We need the last gear of a small toy drive, the one that turns the wheel's axle. Z counts outward along the axle from the car's middle, in mm.

A nylon pinion drives it: 10 teeth, module 0.4, 20°, shifted outward by 0.4 module, 8.35 from the axle, with teeth from Z 5.3 to 8.6. The reduction is 3.2. On the pinion's shaft sits a larger wheel, 12.5 across, from Z 8.6 to 10.4, which sweeps close past our axle.

The axle is 2 mm steel, with a knurl that stands up to about 2.1. A collar on it begins at Z 10.2. On the inner side a fixed bearing face lies at Z 5.15. Collar and gear together hold the axle endwise.

The axle passes 3.9 mN m at most and turns at about 390 rpm, lightly greased. Two per car, so 400,000 a year.

A reduction of 3.2 from 10 teeth gives 32. They are shifted inward by 0.4 module to match the pinion, which makes the gear 13.3 mm across. The tooth force is small: 3.9 mN m / 6.4 mm = 0.6 N. So a moulded plastic gear will do, and acetal runs well against the nylon pinion.

The teeth are 2.6 mm wide and end at Z 7.9, 0.7 mm short of the larger wheel beside them. That is too short a grip on the axle, so a hub carries the bore on to the collar at Z 10.2, 4.9 mm in all.

The passing wheel limits this hub. Its teeth come within 8.35 - 6.24 = 2.1 mm of the axle's centre, so the hub is 3.6 mm across and clears them by almost 0.3 mm.

The bore is 1.98 mm, and the knurl bites into it. The inner face starts at Z 5.3, which leaves 0.15 mm of end play.

CAD program (CadQuery, mm):

```python
"""Output gear."""

from math import acos, cos, degrees, pi, radians, sin, tan
import cadquery as cq

DRAFT = 1
MODULE, SHIFT, BACKLASH = 0.4, 0.4, 0.12
STAGES = ((9, 27), (9, 30), (10, 32))  # pinion and wheel from the motor on, 32 to 1 in all
BOSS_TOP = 5.15
JOURNAL_IN = 10.95
END_PLAY = 0.15  # at each end
THIRD_FACE = (5.3, 7.9)
AXLE_D = 2
AXLE_COLLAR_T = 0.6
AXLE_COLLAR = JOURNAL_IN - END_PLAY - AXLE_COLLAR_T
PRESS = 0.02


def turned(*points):
    """A round solid about Z from its outline of (radius, z) points."""
    return cq.Workplane("XZ").polyline(points).close().revolve(360, (0, 0), (0, 1))


def post(d, tip, root, draft=DRAFT):
    """A round boss of diameter d at its tip, which thickens toward its root."""
    return turned((0, tip), (d / 2, tip), (d / 2 + abs(root - tip) * tan(radians(draft)), root), (0, root))


def bore(d, mouth, floor, lead=0.3, draft=0):
    """A hole with a lead-in chamfer at its mouth; with draft, d holds halfway down."""
    way, taper = 1 if floor > mouth else -1, abs(floor - mouth) / 2 * tan(radians(draft))
    return turned((0, mouth), (d / 2 + taper + lead, mouth), (d / 2 + taper, mouth + way * lead), (d / 2 - taper, floor), (0, floor))


def polar(radius, angle):
    return radius * cos(radians(angle)), radius * sin(radians(angle))


def gear_teeth(teeth, start, end):
    """Involute teeth, one of them on +X. Pinions are shifted outward and wheels inward by as much."""
    shift, addendum = (SHIFT, 1.25) if teeth < 17 else (-SHIFT, 1 - SHIFT)
    pitch, pressure = MODULE * teeth / 2, radians(20)
    base, tip, root = pitch * cos(pressure), pitch + addendum * MODULE, pitch + (shift - 1.25) * MODULE
    thick = MODULE * (pi / 2 + 2 * shift * tan(pressure)) - BACKLASH / 2

    def flank(radius, middle, side):
        roll = acos(min(base / radius, 1))
        return polar(radius, middle + side * degrees(thick / 2 / pitch + tan(pressure) - pressure - tan(roll) + roll))

    outline = cq.Workplane("XY", origin=(0, 0, start)).moveTo(*flank(root, 0, -1))
    for k in range(teeth):
        middle = 360 * k / teeth
        if k > 0:
            outline = outline.lineTo(*flank(root, middle, -1))
        outline = (
            outline.threePointArc(flank((base + tip) / 2, middle, -1), flank(tip, middle, -1))
            .lineTo(*flank(tip, middle, 1))
            .threePointArc(flank((base + tip) / 2, middle, 1), flank(root, middle, 1))
        )
    return outline.close().extrude(end - start)


result = (
    gear_teeth(STAGES[2][1], *THIRD_FACE)
    .union(post(3.6, AXLE_COLLAR, THIRD_FACE[1]))
    .cut(bore(AXLE_D - PRESS, AXLE_COLLAR, BOSS_TOP, 0.25))
)
```
